- Floor of the welded steel housing of a free-standing CO2 incubator. It closes the room for water, wires and electrics underneath.
- Datum: cabinet's centre (x) and front face (y), mm.
- It lies on the inward flanges of two side walls. The walls are 738 apart inside, the flanges reach in to x = ±320, and their bends have an inside radius of 1. The housing is 713 deep.
- Four M10 feet pass through at x = ±340, y = 70 and 590. Above them, rails 44 wide run from wall to wall; they lie on the floor and are spot welded to it.
- Water joints sit above (-70, 535) and (-70, 692). A drip must leave the cabinet there.
- An M4 earth stud stands at (300, 520).
- The rear panel stands on the floor from y = 624 backwards, with about 400 N: half the loaded chamber (29 kg) and the panel with its electrics (13 kg). Its foot covers the floor there, and has an 8 mm hole of its own at (-70, 692).
- Indoor air, occasional water.
- 1,500 a year.

The floor has to close the housing, let drips out and carry the rear panel. The walls' flanges and the foot rails already support it, so a flat sheet is enough: 1.5 mm DC01, laser cut, spot welded into the housing and powder coated with it.

It is 734 mm wide between walls 738 mm apart. The 2 mm a side keeps its edges off the inside of the walls' bends, so that it lies flat on the flanges. The laps are 47 mm wide, ample for spot welds.

The rear panel's 400 N comes down only 12 mm behind the rear rail. The rail lies on top of the floor, so the sheet hangs there from its spot welds, with a lever of 34 mm to the rail's middle. Even if the sheet alone carried the load there, the bending stress would be 400 x 34 / (734 x 1.5² / 6) = 49 MPa, well below DC01's yield point of at least 140 MPa.

The foot holes are 11 mm for M10. An 8 mm drain lies straight under each water joint, so a drip falls through instead of spreading towards the wires. A 4 mm hole takes the earth stud.

The part in OpenSCAD (millimetres):

```openscad
// Base.

$fn = 96;

WIDTH = 740;
FOOT = 20;
DEPTH = 713;
THIN = 1;
THICK = 1.5;
FLOOR = FOOT + THIN + THICK;
FOOT_X = 340;
FOOT_YS = [70, 590];
ROOM_D = 575;
RIM_Y = -4;
BACK_Y = RIM_Y + ROOM_D + THIN;
STRAP_ZS = [290, 880];
TUBE_XS = [-150, -205, -70];
STEAM_AT = [TUBE_XS[2], STRAP_ZS[0]];
TUBE_L = 92;
TUBE_PROUD = 20;
TUBE_Y = BACK_Y - THIN - TUBE_PROUD + TUBE_L;
BOILER = [24, 38];
BOILER_Y = TUBE_Y + 5;
PIPE_Y = BOILER_Y + BOILER[1] + 6;
PIPE_END = 545;
BASE_EARTH_AT = [300, 520];
FEET = [for (x = [-FOOT_X, FOOT_X], y = FOOT_YS) [x, y, FOOT]];
DRAINS = [for (y = [PIPE_END - 10, PIPE_Y]) [STEAM_AT[0], y, FLOOR]];  // under the two water joints

module drill(places, d, reach = 5) {
    for (p = places)
        translate(p)
            cylinder(d = d, h = 2 * reach, center = true);
}

difference() {
    translate([-(WIDTH - 6) / 2, 0, FLOOR - THICK])
        cube([WIDTH - 6, DEPTH, THICK]);
    drill(FEET, 11);
    drill(DRAINS, 8);
    drill([[BASE_EARTH_AT[0], BASE_EARTH_AT[1], FLOOR]], 4);
}
```
